- Job: set by hand how deep pills flow out of a hopper onto a tray.
- It slides on the outside of the hopper's front wall, which slopes 48 degrees. Datum: the line through two M4 threads in that wall, 144 mm apart; distances run down the wall.
- Outlet in the wall: 44 mm wide, from 108 to 130 mm.
- Tray: its floor meets the line of the wall's outer face at 153 mm. Its sides are 50 mm apart inside.
- Guides: two rails, 164.6 mm apart, from 25 to 80 mm, with 1.8 mm of room under their lips.
- Opening over the tray: about 6 to 32 mm, held by thumb screws in the two threads.
- Load: at worst a hand pushes 10 N on the lower edge.
- Pills touch it, and it is wiped damp. Yearly need: 200.

An opening from 6 to 32 mm is 26 mm of height; on a 48 degree wall that takes 26 / sin 48° = 35 mm of travel. Two slots, 39 mm long and 4.4 mm wide, give an M4 screw just that and also act as stops.

The upper part is 164 mm wide and runs between the rails with 0.3 mm of play. Even at the upper end of its travel nearly 30 mm of its edges still lie in them, so it can't tilt much. Below, it narrows to a tongue of 46 mm. That covers the 44 mm outlet and clears the tray's sides by 2 mm each.

Sheet of 1.5 mm fits under the rails' lips. A push of 10 N at the tip, 25 mm below the neck, gives 250 / 17 = 15 MPa. Stainless 316 suits pills and damp wiping. The part is flat, so it is laser cut without bending, then tumbled to break its edges and polished.

CAD program (CadQuery, mm):

```python
"""Flow gate. x runs down the wall from 24 above the line through the threads; z = 0 lies on the wall. It is drawn 11 above its lowest place."""

import cadquery as cq

NEAR, FAR = -1, 1
SIDES = (NEAR, FAR)
GATE_T, GATE_Y, GATE_FROM, GATE_WAIST, GATE_NECK, GATE_TO, TONGUE_W = 1.5, 82, 6, 104, 132, 157, 46
GATE_SCREW_AT, GATE_SCREW_Y, GATE_OPEN, GATE_SHUT = 24, 72, -24, 11

half = [(GATE_FROM, GATE_Y), (GATE_WAIST, GATE_Y), (GATE_NECK, TONGUE_W / 2), (GATE_TO, TONGUE_W / 2)]
gate = (
    cq.Workplane("XY")
    .polyline(half + [(x, -y) for x, y in half[::-1]])
    .close()
    .extrude(GATE_T)
    .edges("|Z and (not >X)")
    .fillet(4)
    .edges("|Z and >X")
    .fillet(2)
)

slots = (
    cq.Workplane("XY")
    .pushPoints([(GATE_SCREW_AT - (GATE_OPEN + GATE_SHUT) / 2, s * GATE_SCREW_Y) for s in SIDES])
    .slot2D(GATE_SHUT - GATE_OPEN + 4, 4.4)
    .extrude(GATE_T)
)

result = gate.cut(slots)
```
